Design the idle front axle of a small toy rover that customers assemble by hand. Measured from the axle's middle, it runs in 3.25 mm holes in two 2.5 mm plywood plates whose inner faces are at 14 mm on each side. Loose spacers, 8 mm in all per side, fill most of the way to the wheel hubs. Each plastic hub is 11 mm long, with its inner end to stand at 25.2 mm; its bore is 1.98 mm over the outer 5 mm and widens to 2.15 mm at the inner end. The hubs must stop there however hard they are pushed, so that the plates are never clamped. A palm on the rover puts up to 10 N on each wheel, 28.2 mm from the middle. It turns at about 64 rpm in dry rooms; 30,000 are needed a year.

The hubs need a positive stop, so the axle is stepped: a 3 mm body 50.4 mm long, and 2 mm ends 11 mm long. The shoulders stop the hubs at 25.2 mm and leave 0.7 mm of float a side beyond the spacers.

From the middle of the plate to the wheel load is 13 mm. Then 10 N × 13 mm = 130 N mm, and 130/2.65 = 49 MPa in the body. At the shoulder the lever is 3 mm: 30/0.785 = 38 MPa in the thin end. Mild steel carries both.

The shape is only steps along one axis, which suits cold heading in C10C and wastes no bar at this volume. The ends get a straight knurl that bites into the 1.98 mm bore. Their tips have a 0.3 mm chamfer to find the hub's mouth. The body stays smooth where it runs in the wood.

The model, in CadQuery:

```python
"""Front axle."""

import cadquery as cq

PLY = 2.0  # bodywork
THICK_PLY = 2.5  # chassis, fenders and treads; sanded to order
HEAVY_PLY = 4.0  # wheel rings and axle spacers
ROD_D = 2.0  # 2 mm toy shafting: gear shafts, motor shaft and the ends of the axles
FRONT_RAIL_Y = 14  # inner face
TREAD = 2 * THICK_PLY
HUB_HEAD = 3.5
HUB_PROUD = 0.5  # the shank ends past its three discs, however thick their sheets run, and is the thrust face
HUB_LENGTH = HUB_PROUD + TREAD + PLY + HUB_HEAD
AXLE_D, AXLE_CHAMFER = 3, 0.3  # the hubs stop on the shoulders between this body and the 2 mm ends
FRONT_FLOAT = 0.7
FRONT_SPACERS = 2  # a side
FRONT_AXLE = 2 * (FRONT_RAIL_Y + THICK_PLY + FRONT_SPACERS * HEAVY_PLY + FRONT_FLOAT + HUB_LENGTH)


def axle_profile(length):
    """Z from the left end. The ends are knurled for the hubs. The front axle has no collar, and its body stays smooth."""
    tip, body = ROD_D / 2, AXLE_D / 2
    end = [(0, 0), (tip - AXLE_CHAMFER, 0), (tip, AXLE_CHAMFER), (tip, HUB_LENGTH), (body, HUB_LENGTH)]
    return end + [(r, length - z) for r, z in reversed(end)]


profile = axle_profile(FRONT_AXLE)

result = cq.Workplane("XZ").polyline(profile).close().revolve(360, (0, 0, 0), (0, 1, 0))
```
